Telescopic tubes set the length of a leg-exercise frame. Each outer tube needs a bearing at its mouth, so that the inner tube slides easily by hand and doesn't rattle.

- Outer tube: 24 mm outside, reamed to 20 mm. Inner tube: 18 mm, of aluminium on two joints and stainless steel on the other two.
- A lock bush with a 12 mm nose enters from the side and nearly touches the inner tube. Its axis is 13 mm from the tube's end on two joints and 36 mm on the others.
- At the longest setting the inner tube ends 48 mm inside the outer one.
- Worst load: 62 N m of bending at the mouth, with the leg blocked.
- No grease, because the frame is wiped with disinfectant.
- 4,000 a year, preferably all alike.

There is 1 mm between the tubes, so the bearing is a thin sleeve: 19.84 mm outside, 18.2 mm inside, with a wall of 0.82 mm. Acetal slides dry on both metals and hardly swells when wet.

A wall that thin over 50 mm is hard to fill in a mould, so the liner is turned. The bore is reamed while the stock is still thick, and the outside then comes down in stages.

The sleeve goes 48 mm into the tube, as far as the inner tube reaches at its longest setting. Without play, bending of 62 N m would give an edge pressure of about 6 x 62,000 / (18 x 50²) = 8 MPa. But the inner tube has 0.2 mm of play, so it tilts and bears on only about 5 x 10 mm at each end. There it presses with some 62,000 / 47 = 1,300 N, which is 26 MPa on average and about three times that at the very edge, above acetal's yield stress of some 65 MPa. A blocked leg can therefore dent the liner's edges by about 0.02 mm. The wall is held between two metal tubes, so it goes on guiding, with a little more play. A 2 mm flange, as wide as the outer tube, covers its cut end.

Two 12.1 mm holes on one side, 13 and 36 mm behind the flange, suit both lock positions, so one piece serves all four joints. The lock's nose in its hole keeps the liner from turning or sliding out.

The model, in OpenSCAD:

```openscad
// Liner. z runs into the tube from the flange's outer face, which lies 2 mm outside the tube's end.

$fn = 96;

TUBE_D = 24;
TUBE_WALL = 2;
SLIDE_D = 18;
CALF_MOUTH = -328;
CALF_LOCK = -290;
THIGH_MOUTH = 210;
THIGH_LOCK = 195;
LINER_LENGTH = 50;
LINER_FLANGE = 2;
LINER_PLAY = 0.1;
NOSE_D = 12;

BORE_R = TUBE_D / 2 - TUBE_WALL;
SLIDE_R = SLIDE_D / 2;
LINER_R = BORE_R - 0.08;  // slip fit; the outer tubes are reamed after welding

// (radius, z) corners
liner = [
    [SLIDE_R + LINER_PLAY, 0],
    [TUBE_D / 2, 0],
    [TUBE_D / 2, LINER_FLANGE],
    [LINER_R, LINER_FLANGE],
    [LINER_R, LINER_LENGTH - 1],
    [LINER_R - 0.3, LINER_LENGTH],
    [SLIDE_R + LINER_PLAY, LINER_LENGTH]
];

// Revolves (radius, z) corners about the z axis.
module turned(corners) {
    rotate_extrude() polygon(corners);
}

difference() {
    turned(liner);

    // the lock bush keys the liner
    for (z = [THIGH_MOUTH - THIGH_LOCK, CALF_LOCK - CALF_MOUTH])
        translate([BORE_R + 0.5, 0, z])
            rotate([0, -90, 0])
                cylinder(d = NOSE_D + 0.1, h = 5);
}
```
